- A robot gripper hangs from this stud; one side screw locks it and must pull the coupling shut. Datum: joint face on the stud's axis, Z up.
- Lower disc: 6 mm thick, 18 mm hole, and a seat in its underside 22.5 mm across and 2 mm deep, with a flat 10.05 mm from the axis at -Y.
- Upper disc: socket 18 mm across, 13 mm deep. The stud slides in and centres the hand.
- Lock screw: M5, 90° cone with a 1.25 mm flat, axis at Z +8, coming from -Y. It pushes with 1.5 kN. Backed out, its point is 9.3 mm from the axis.
- Hand and goods pull down with 30 N. They must not fall if the screw works loose by a turn or two.
- Damp food hall; hands are changed often.
- 200 a year.

A cone pressing with 1.5 kN on a small patch would dent soft metal, and the hall is damp, so the stud is stainless 420, turned, milled, hardened, then ground on both fits and passivated.

The press fit is 18.04 mm in the 18 mm hole. The part above it is 17.95 mm, which slides with 0.05 mm of play, stands 12.5 mm high and has a 0.8 mm lead. A 22 × 2 mm head under the disc carries the pull, so the press fit need not. Its flat turns the seat toward the screw.

The seat is the 90° floor of a cross hole, 6.2 mm across and 3 mm deep. It lies at Z 7.75, 0.25 mm below the screw, so the cone pushes the stud up. The contact is kept away from the sliding surface, where a burr would jam. The screw's 5 mm shank stands in the hole, so a slack screw lets the stud drop only 0.35 mm. A 13 mm bore from below saves weight.

CAD program (FreeCAD, mm):

```python
"""Lock stud. Its origin is the middle of its head's outer face, level with the lower disc's underside and 6 mm below the joint face."""

import math
import FreeCAD as App
import Part
from FreeCAD import Vector

EDGE = 0.3  # usual edge break and lead-in
DRILL_POINT = 140  # included angle of the drills
PILOT_PLAY = 0.05  # comes off a turned pilot's diameter, and off each side of a milled one
TOOL_T = 6
STUD_D = 18  # of its hole in the lower disc and its socket in the upper one
STUD_H = 12.5  # above the joint face
STUD_LEAD = 0.8
STUD_PRESS = 0.04
STUD_HEAD_D = 22
STUD_HEAD_T = 2
STUD_FLAT = 10  # from the axis
STUD_RELIEF_R = 0.5  # run-out for the grinding wheel, under the head
STUD_RELIEF_DEPTH = 0.3
STUD_BORE = 13  # lightens it
STUD_BORE_DEPTH = 9
SEAT_D = 6.2  # a cross hole whose 90 degree floor matches the lock screw's cone; when tight, the cone stays clear of its wall
SEAT_DEPTH = 3  # the screw's shank stands in it like a cross pin, so a slack screw still carries the hand
SEAT_DROP = 0.25  # it lies below the screw, so the cone draws the faces together
LOCK_Z = 8
SEAT_Z = LOCK_Z - SEAT_DROP


def tan(degrees):
    return math.tan(math.radians(degrees))


def point_length(d):
    return d / 2 / tan(DRILL_POINT / 2)


def outline(corners):
    """An open line through (radius, z) corners."""
    return Part.makePolygon([Vector(r, 0, z) for r, z in corners])


head, press, pilot, top = STUD_HEAD_D / 2, (STUD_D + STUD_PRESS) / 2, (STUD_D - PILOT_PLAY) / 2, TOOL_T + STUD_H
bore, bore_end = STUD_BORE / 2, STUD_BORE_DEPTH + point_length(STUD_BORE)

# the relief is an arc that touches the plane under the head and breaks out of the press fit
relief_z = STUD_HEAD_T + STUD_RELIEF_R
relief_half = math.sqrt(STUD_RELIEF_R**2 - (STUD_RELIEF_R - STUD_RELIEF_DEPTH)**2)
below = outline([(0, bore_end), (bore, STUD_BORE_DEPTH), (bore, EDGE), (bore + EDGE, 0), (head - EDGE, 0), (head, EDGE),
                 (head, STUD_HEAD_T), (press, STUD_HEAD_T), (press, relief_z - relief_half)])
relief = Part.Arc(Vector(press, 0, relief_z - relief_half),
                  Vector(press - STUD_RELIEF_DEPTH, 0, relief_z),
                  Vector(press, 0, relief_z + relief_half)).toShape()
above = outline([(press, relief_z + relief_half), (press, TOOL_T - 2 * EDGE), (pilot, TOOL_T - EDGE),
                 (pilot, top - STUD_LEAD), (pilot - STUD_LEAD, top), (0, top), (0, bore_end)])
profile = Part.Face(Part.Wire(below.Edges + [relief] + above.Edges))
stud = profile.revolve(Vector(0, 0, 0), Vector(0, 0, 1), 360)

flat = Part.makeBox(STUD_HEAD_D, STUD_HEAD_D, STUD_HEAD_T, Vector(-STUD_HEAD_D / 2, -STUD_FLAT - STUD_HEAD_D, 0))
stud = stud.cut(flat)

mouth = Vector(0, -STUD_D / 2, TOOL_T + SEAT_Z)
inward = Vector(0, 1, 0)
seat = Part.makeCylinder(SEAT_D / 2, SEAT_DEPTH, mouth, inward)
seat = seat.fuse(Part.makeCone(SEAT_D / 2, 0, SEAT_D / 2, mouth + inward * SEAT_DEPTH, inward))
stud = stud.cut(seat)

result = stud
Part.show(result)
```
